- Closes the gap under the lowest turn of a feeder bowl's track, from 222° to 244.6°, and gives a curved shield something to screw to.
- Datum: the bowl's axis, heights above the bench, angles anticlockwise from above.
- Shield: 2 mm thick, its back at radius 162.9. Two countersunk M3 x 5 screws come from inside the bowl, at 239°, height 301, and at 226.5°, height 304.
- Floor beneath: a dome, at height 279.5 on this radius.
- Track above: its underside rises from 312.1 at 244.6° to 315.3 at 222°.
- At 244.6° a skirt continues the closure; its inner face is at radius 160.6.
- Loose caps press on the shield, and everything shakes at 88 Hz.
- The bowl is welded from 304 stainless and used dry. 200 a year.

The shield should not present an edge to caps that slide along the skirt. I set this strip's inner face at radius 162.9, so the 2 mm shield ends up at 160.9, which is 0.3 behind the skirt's face.

It is 304 stainless like the bowl it is welded into, laser cut and rolled. At 3 mm thick it gives an M3 screw six turns of thread, and a 5 mm screw through the shield just fills it. The two holes are drilled and tapped in a jig.

The lower edge stands on the floor and the upper edge follows the climbing track, so the strip is about 33 mm high at one end and 36 at the other. It also props the track's inner edge.

The model, in FreeCAD:

```python
"""Shield pad. The last length of the skirt, set back to let the shield in."""

import math
import FreeCAD as App
import Part
from FreeCAD import Vector

BOWL_R = 195
WALL_T = 3
DOME_R, DOME_TOP = 600, 302
TRACK_W = 32
TRACK_T = 3
TRACK_PITCH = 50
TRACK_BANK = 8
TRACK_TOP = 384.5
EXIT_ANGLE = 76
SKIRT_END = 244.6 + 360
SHIELD_PAD_END = 222 + 360
SHIELD_SCREWS = ((239, 301), (226.5, 304))


def sin(angle):
    return math.sin(math.radians(angle))


def cos(angle):
    return math.cos(math.radians(angle))


def tan(angle):
    return math.tan(math.radians(angle))


def polar(radius, angle, z=0):
    return Vector(radius * cos(angle), radius * sin(angle), z)


def outward(radius, angle, z):
    """A place on a round wall: z points outward, y up."""
    turn = App.Rotation(polar(1, angle + 90), Vector(0, 0, 1), polar(1, angle), "ZXY")
    return App.Placement(polar(radius, angle, z), turn)


def track_z(angle, radius=BOWL_R):
    """Height of the running face of the inner track."""
    return TRACK_TOP - (angle - EXIT_ANGLE) * TRACK_PITCH / 360 + (BOWL_R - radius) * tan(TRACK_BANK)


def dome_z(radius):
    return DOME_TOP - DOME_R + math.sqrt(DOME_R ** 2 - radius ** 2)


def arc(radius, start, end):
    return Part.Arc(polar(radius, start), polar(radius, (start + end) / 2), polar(radius, end)).toShape()


def sector(inner, outer, start, end):
    return Part.Face(Part.Wire([
        arc(inner, start, end),
        Part.makeLine(polar(inner, end), polar(outer, end)),
        arc(outer, end, start),
        Part.makeLine(polar(outer, start), polar(inner, start)),
    ]))


def stand(plan, low, high):
    """Extrudes a plan between two heights."""
    return plan.translated(Vector(0, 0, low)).extrude(Vector(0, 0, high - low))


def along_helix(section, start, end, z, pitch):
    """Sweeps an upright section from one angle up to another; its heights count from z at the start."""
    path = Part.makeHelix(pitch, abs(end - start) * pitch / 360, BOWL_R, 0, end < start)
    swept = Part.Wire(path.Edges).makePipeShell([section], True, True)
    swept.rotate(Vector(0, 0, 0), Vector(0, 0, 1), start)
    swept.translate(Vector(0, 0, z))
    return swept


def along_track(section, start, end):
    """Clockwise up the inner track; heights count from its seam with the wall."""
    return along_helix(section, start, end, track_z(start), TRACK_PITCH)


def drill(shape, places, diameter, depth=4 * WALL_T):
    """Through holes in sheet, along the z of each place."""
    for place in places:
        hole = Part.makeCylinder(diameter / 2, depth, Vector(0, 0, -depth / 2))
        shape = shape.cut(hole.transformed(place.toMatrix()))
    return shape


TRACK_R = BOWL_R - TRACK_W * cos(TRACK_BANK) - TRACK_T * sin(TRACK_BANK)


def skirt_strip(radius, start, end):
    """A rolled strip that stands on the floor; its upper edge follows the underside of the track."""
    strip = stand(sector(radius, radius + WALL_T, start, end), dome_z(radius), track_z(end, radius))
    low = (BOWL_R - radius - WALL_T) * tan(TRACK_BANK) - TRACK_T / cos(TRACK_BANK)
    waste = Part.makePolygon([
        Vector(radius - 2 * WALL_T, 0, low),
        Vector(radius + 2 * WALL_T, 0, low),
        Vector(radius + 2 * WALL_T, 0, low + TRACK_W),
        Vector(radius - 2 * WALL_T, 0, low + TRACK_W),
        Vector(radius - 2 * WALL_T, 0, low),
    ])
    return strip.cut(along_track(waste, start + 1, end - 1))


pad = skirt_strip(TRACK_R, SKIRT_END, SHIELD_PAD_END)
pad = drill(pad, [outward(TRACK_R, *mark) for mark in SHIELD_SCREWS], 3)

result = pad
Part.show(result)
```
